First reduction in a toy's gearbox: this gear takes the motor's worm and passes the motion to the next gear. Datum: the gear's axis, with z = 0 at the height of the worm's axis.
- Worm: one start, module 0.5, pitch diameter 5 mm, lead angle 5.7 degrees, 7.55 mm from the gear's axis. It turns at 5,800 rpm and must be slowed 20 to 1.
- Next gear: 26 teeth, module 0.5, 20 degrees, profile shift -0.25, 9 mm away, from z = -8.1 to -5.7. It must turn 2.6 times slower.
- A fixed 2 mm steel pin carries the gear, between bosses at z = -8.5 and z = 2.1.
- When the toy is held fast, about 3.5 mN m goes through it. It is greased once, at assembly.
- 50,000 a year, to fit a low-cost toy.

The two ratios fix the teeth: 20 for the worm and 10 for the pinion. I mould both as one piece in acetal, which runs on the steel pin without a bush. The bore is 2.15 mm.

The wheel is 3 mm wide, centred on the worm. Its teeth are straight, so the mould opens along the axis with no turning core. To clear the worm's slanted thread they are cut 0.15 mm thinner. Contact is then short, which this load allows.

A 10-tooth pinion would be deeply undercut. A shift of +0.25, matching its mate, reduces that and leaves 0.9 mm between tooth root and bore. At 3.5 mN m the tooth force is 3.5 / 2.5 = 1.4 N.

The pinion runs on to z = -8.4, and a hub 0.4 mm high stands on the wheel's other side. The gear therefore floats 0.3 mm between the bosses and rubs only on small faces.

CAD program (build123d, mm):

```python
"""Worm wheel."""

from math import acos, cos, degrees, pi, radians, sin, tan
from build123d import *

CUT = Mode.SUBTRACT
DRAFT = 1.0
RIB_DRAFT = 0.6
MODULE, PRESSURE, SHIFT, BACKLASH = 0.5, 20, 0.25, 0.05  # at exact centres: the play of the bores parts the gears by 0.2
WORM_WHEEL = 20
PINION = 10
GEAR_BORE = 2.15
END_PLAY = 0.2
GEAR_SEAT = -8.5
WORM_WHEEL_Z = (-1.5, 1.5)


def lean(height, draft=DRAFT):
    return abs(height) * tan(radians(draft))


def polar(radius, angle, centre=(0, 0)):
    return centre[0] + radius * cos(radians(angle)), centre[1] + radius * sin(radians(angle))


def about(half):
    return -half, half


def polygon(points, radius=0, plane=Plane.XY):
    """A sketch of a polygon, with one corner radius or one for each corner."""
    with BuildSketch(plane) as sketch:
        Polygon(*points, align=None)
        for point, r in zip(points, radius if isinstance(radius, list) else [radius] * len(points)):
            if r:
                fillet(sketch.vertices().sort_by_distance((*point, 0))[0], r)
    return sketch.sketch


def turned(steps, plane=Plane.XY, mode=Mode.ADD):
    """A round boss or hole through (height, diameter) steps, at each of the current locations."""
    with BuildPart() as round_part:
        revolve(polygon([(0, steps[0][0]), *((d / 2, z) for z, d in steps), (0, steps[-1][0])], plane=Plane.XZ), Axis.Z)
    add(plane.location * round_part.part, mode=mode)


def post(d, z, draft=RIB_DRAFT, plane=Plane.XY, mode=Mode.ADD):
    """A round boss or hole of diameter d at z[0], narrowing by the draft on the way to z[1]."""
    turned([(z[0], d), (z[1], d - 2 * lean(z[1] - z[0], draft))], plane, mode)


def teeth(count, shift, z, backlash=BACKLASH):
    """An involute gear's outline at height z, one tooth on the x axis."""
    pitch, angle = MODULE * count / 2, radians(PRESSURE)
    base, root = pitch * cos(angle), pitch - MODULE * (1.25 - shift)
    tip = pitch + MODULE * (1 + shift - (0.1 if shift > 0 else 0))
    foot = max(base, root + 0.05)

    def flank(radius, side, middle):
        rolled = acos(min(base / radius, 1))
        half = (pi / 2 + 2 * shift * tan(angle) - backlash / MODULE) / count + tan(angle) - angle - tan(rolled) + rolled
        return polar(radius, middle + side * degrees(half))

    with BuildSketch(Plane.XY.offset(z)) as outline:
        with BuildLine():
            for k in range(count):
                middle, step = 360 / count * k, 360 / count
                for side in about(1):
                    ThreePointArc(*(flank(r, side, middle) for r in (foot, (foot + tip) / 2, tip)))
                Line(flank(tip, -1, middle), flank(tip, 1, middle))
                ThreePointArc(flank(foot, 1, middle), polar(root, middle + step / 2), flank(foot, -1, middle + step))
        make_face()
    return outline.sketch


foot = GEAR_SEAT + END_PLAY / 2
with BuildPart() as gear:
    extrude(teeth(WORM_WHEEL, 0, WORM_WHEEL_Z[0], 3 * BACKLASH), WORM_WHEEL_Z[1] - WORM_WHEEL_Z[0])
    extrude(teeth(PINION, SHIFT, foot), WORM_WHEEL_Z[0] - foot)
    post(4, (WORM_WHEEL_Z[1], WORM_WHEEL_Z[1] + 0.4), 0)
    post(GEAR_BORE, (foot, WORM_WHEEL_Z[1] + 0.4), 0, mode=CUT)

result = gear.part
```
